Job: the sole of a suction pool cleaner. It stands on the pool floor, lets water and dirt up to 10 mm in toward the middle, and holds a soft disc that must turn freely around it. The owner fits and removes it by hand to change the disc.

Heights are from the floor, all round one upright axis. Above sits a fixed ring with a hole of 89.4 mm; its floor lies between 14.2 and 16.2 mm, with free space over it up to 20 mm. The disc has a 92 mm hole and a flat hub 3 mm thick, out to 120 mm diameter, with its underside at 10.4 mm. A plate of about 34 by 44 mm, set to one side with its outer edge 41 mm from the axis, must come straight down through your middle. Suction presses the foot down with roughly 95 N, and it scrapes over tile and liner in chlorinated water. 30,000 a year, plus spares.

Scraping on a liner and snapping in by hand both ask for something soft and tough, so it is moulded in TPU.

The sole is 116 mm across and 10.2 mm high. Eight slots about 20 mm wide cut its full height, so 10 mm dirt can reach the bore from any side. The blocks between them are cored from below, up to a 3.5 mm roof, which keeps the sections even.

Above the sole a neck of 90.6 mm carries the disc with 0.7 mm of radial play. The gap between sole and ring is 4 mm for a 3 mm hub, so the disc turns without pinching. A stem then passes the ring's hole, and a barb stands 1.5 mm over its edge. That is about 3% of squeeze as it goes in, easy for TPU. The bore is 85 mm, which lets the plate through. Two side jaws in the mould form the groove under the barb.

The part in CadQuery (millimetres):

```python
"""Foot pad. The sole, the neck that the disc turns on, and a barb that snaps into the foot ring."""

import math
import cadquery as cq

def tan(degrees):
    return math.tan(math.radians(degrees))


FLANGE_Z = 20
RING_Z = 14.2
RING_FLOOR = 2
RING_HOLE_R = 44.7
SOLE_R, SOLE, SOLE_POCKET, PAD_NECK_R, PAD_BORE_R, PAD_BARB = 58, 10.2, (13.5, 7), 45.3, 42.6, 1.6
SOLE_SLOTS, SOLE_SLOT = 8, 20

stem, catch = RING_HOLE_R - 0.1, RING_Z + RING_FLOOR + 0.1
part = (
    cq.Workplane("XZ")
    .polyline([(PAD_BORE_R + 1, 0), (SOLE_R - 2, 0), (SOLE_R - 0.2, 2), (SOLE_R, SOLE - 0.3), (PAD_NECK_R, SOLE),
               (PAD_NECK_R, RING_Z - 0.1), (stem, RING_Z + 0.4), (stem, catch), (stem + PAD_BARB, catch + 0.05),
               (stem + PAD_BARB - 0.05, catch + 0.7), (stem - 0.4, FLANGE_Z), (PAD_BORE_R - 0.3, FLANGE_Z), (PAD_BORE_R, 1)])
    .close()
    .revolve(360, (0, 0, 0), (0, 1, 0))
)

# Slots through the sole's whole height let water and dirt in from the floor; the blocks between them are cored
bottom, top = (SOLE_SLOT + SOLE * tan(3)) / 2, (SOLE_SLOT - SOLE * tan(3)) / 2
slot = (
    cq.Workplane("YZ")
    .polyline([(-bottom, 0), (bottom, 0), (top, SOLE), (-top, SOLE)])
    .close()
    .extrude(SOLE_R + 1)
)
for k in range(SOLE_SLOTS):
    part = part.cut(slot.rotate((0, 0, 0), (0, 0, 1), 360 * (k + 0.5) / SOLE_SLOTS))

pockets = (
    cq.Workplane("XY")
    .polarArray((PAD_BORE_R + SOLE_R - 1) / 2, 0, 360, SOLE_SLOTS)
    .slot2D(*SOLE_POCKET, 90)
    .extrude(SOLE - 3.5, taper=1.5)
)
result = part.cut(pockets)
```
